A cutting motor stands on top of the mower's deck, among wet clippings, and the whole underside gets hosed. Design its cover.

Datum: the deck's top face, on the motor's axis. The motor is 54 mm in diameter and 47 mm high. A 5 mm cable leaves the middle of its top and must exit upward, through a grommet made for a 20 mm hole in a 3 mm wall. The flat deck is 3 mm thick and offers three holes on a radius of 42, at 90°, 210° and 330°, for 2.9 mm thread-forming screws, 9.5 mm long, from below. An O-ring of 65 mm bore and 2 mm cord is in stock for the joint.

The deck rises into a pocket of the chassis. From 12 mm above the deck, keep within a radius of 36 and a height of 70. Vibration at 3,000 rpm is the only steady load. Quantity: 120,000 a year.

The cover carries little but must stay flat on its O-ring, so I mould it in glass-filled PP, about 2.5 mm thick in the wall.

It is a plain round cup, 58 mm high. Inside, it leaves roughly 3 mm round the motor and 8 mm above it, where the cable starts. The top is 3 mm thick round a 20 mm hole, as the grommet wants.

The foot widens to a radius of 37 and holds a groove 1.5 mm deep. The 2 mm O-ring is squeezed by a quarter there when the foot meets the deck.

Three bosses carry the screws on a radius of 42, outside the O-ring, so water at a screw can't reach the motor. They are only 10 mm high and stay under the pocket; above them the wall keeps within a radius of 33. Small ribs tie each boss to foot and wall. The wall tapers upward, and the mould opens without slides.

CAD program (FreeCAD, mm):

```python
"""Motor cup. It stands on the deck at z = 0, on an O-ring."""

import math
import FreeCAD as App
import Part
from FreeCAD import Vector

WALL = 3
DRAFT = 1.0
MOTOR_HOLE = 20
SMALL_PILOT = 2.3
CUP_SCREW_R = 42
CUP_TOP = 58
CUP_EARS = (90, 210, 330)


def tan(degrees):
    return math.tan(math.radians(degrees))


def rectangle(x0, x1, y0, y1, z):
    return Part.makePolygon([Vector(x0, y0, z), Vector(x1, y0, z), Vector(x1, y1, z), Vector(x0, y1, z), Vector(x0, y0, z)])


def block(x0, x1, y0, y1, z0, z1):
    """The rectangle at z0, drawn in by the draft toward z1."""
    d = (z1 - z0) * tan(DRAFT)
    return Part.makeLoft([rectangle(x0, x1, y0, y1, z0), rectangle(x0 + d, x1 - d, y0 + d, y1 - d, z1)], True, True)


def post(x, y, z0, z1, d):
    """A boss along z: d across at z0, narrower toward z1."""
    height = z1 - z0
    return Part.makeCone(d / 2, d / 2 - height * tan(DRAFT), height, Vector(x, y, z0))


def section(corners):
    """A half section in (radius, z), to revolve about z. A third number rounds the corner."""
    points = [Vector(c[0], 0, c[1]) for c in corners]
    edges, turns = [], []
    for k, (x, z, *r) in enumerate(corners):
        here = points[k]
        if r:
            before = (here - points[k - 1]).normalize()
            after = (points[(k + 1) % len(points)] - here).normalize()
            inward = (after - before).normalize()
            half = before.getAngle(after) / 2
            run = r[0] * math.tan(half)
            turns.append((here - before * run, here + inward * (r[0] * (1 / math.cos(half) - 1)), here + after * run))
        else:
            turns.append((here,))
    for turn, following in zip(turns, turns[1:] + turns[:1]):
        if len(turn) == 3:
            edges.append(Part.Arc(*turn).toShape())
        edges.append(Part.LineSegment(turn[-1], following[0]).toShape())
    return Part.Face(Part.Wire(edges))


cup = section([
    (MOTOR_HOLE / 2, CUP_TOP - WALL), (29.4, CUP_TOP - WALL, 2), (30.4, 0), (32.2, 0),
    (32.3, 1.5), (34.9, 1.5), (35, 0), (37, 0), (36.9, 4), (32.9, 4),
    (31.9, CUP_TOP, 4), (MOTOR_HOLE / 2, CUP_TOP),
]).revolve(Vector(0, 0, 0), Vector(0, 0, 1), 360)

ear = [
    post(CUP_SCREW_R, 0, 0, 10, 7),
    block(35.5, CUP_SCREW_R - 2, -1.2, 1.2, 0, 3.8),
    block(31.5, CUP_SCREW_R - 2, -1, 1, 3, 9),
]
pilot = Part.makeCylinder(SMALL_PILOT / 2, 8, Vector(CUP_SCREW_R, 0, 0))

ears, pilots = [], []
for angle in CUP_EARS:
    ears += [s.rotated(Vector(0, 0, 0), Vector(0, 0, 1), angle) for s in ear]
    pilots.append(pilot.rotated(Vector(0, 0, 0), Vector(0, 0, 1), angle))

result = cup.multiFuse(ears).removeSplitter().cut(pilots).removeSplitter()
Part.show(result)
```
